- Playing face of a foosball table: what the 35 mm ball rolls on and the players look at.
- It is glued to a flat board and to four MDF wedges, let into the board's corners, that carry the rising ground. Side walls stand at Y ±343 and goal walls at X ±592 from the centre.
- Through each goal a tongue of the board, 200 mm wide, runs on to X ±610. The ball must cross it smoothly.
- In each corner the ground rises evenly, from a straight line joining the points 240 mm along both walls to 10 mm at the corner itself.
- The men's feet pass 6 mm above the bare board and must keep at least 4 mm.
- The ball must not be turned aside anywhere, corners included.
- Field markings are needed. Wear is from balls and hands, in dry rooms.
- 3,000 a year.

Separate corner pieces would put a seam just where a slow ball has to roll out, so the whole face is one sheet. Printed PET, 1 mm thick, leaves the feet 5 mm.

Each corner rises as one flat plane from one straight line. The sheet therefore needs only a single shallow fold there, of 3.4 degrees (10 mm over 170 mm), with no cuts or darts. The corners are warmed and set to that slope before gluing, so that they don't pull at the glue.

The outline is cut on a steel-rule die. It is 1,183.5 x 685.5 mm, which leaves 0.25 mm at each wall. Tongues 199.5 mm wide run on to X ±610 and cover the board right through the goal.

The part in FreeCAD (millimetres):

```python
"""Pitch. The playing face: one printed sheet over board and wedges."""

import FreeCAD as App
import Part
from FreeCAD import Vector

INNER = 686
BOARD_T = 18
GOAL_X = 592
GOAL_W = 200
PITCH_T = 1
PLAY = 0.5
RAMP, RAMP_RISE = 240, 10  # the corners rise from the goal posts

X = GOAL_X - PLAY / 2
Y = (INNER - PLAY) / 2
LEG = RAMP - PLAY  # the ramp's sides after the play is taken off


def make_corner_ramp():
    rise = RAMP_RISE * LEG / RAMP
    low_a = Vector(X, Y - LEG, 0)
    high = Vector(X, Y, rise)
    low_b = Vector(X - LEG, Y, 0)
    face = Part.Face(Part.makePolygon([low_a, high, low_b, low_a]))
    return face.extrude(Vector(0, 0, PITCH_T))


def pitch_outline():
    """The flat part of the pitch, without the corners."""
    goal_y = (GOAL_W - PLAY) / 2
    quarter = [(GOAL_X + BOARD_T, goal_y), (X, goal_y), (X, Y - LEG), (X - LEG, Y)]
    points = (
        quarter
        + [(-x, y) for x, y in reversed(quarter)]
        + [(-x, -y) for x, y in quarter]
        + [(x, -y) for x, y in reversed(quarter)]
    )
    points.append(points[0])
    return Part.Face(Part.makePolygon([Vector(x, y, 0) for x, y in points]))


part = pitch_outline().extrude(Vector(0, 0, PITCH_T))
ramp = make_corner_ramp()
left_ramp = ramp.mirror(Vector(0, 0, 0), Vector(1, 0, 0))
ramps = [ramp, left_ramp]
ramps += [r.mirror(Vector(0, 0, 0), Vector(0, 1, 0)) for r in (ramp, left_ramp)]

result = part.multiFuse(ramps).removeSplitter()
Part.show(result)
```
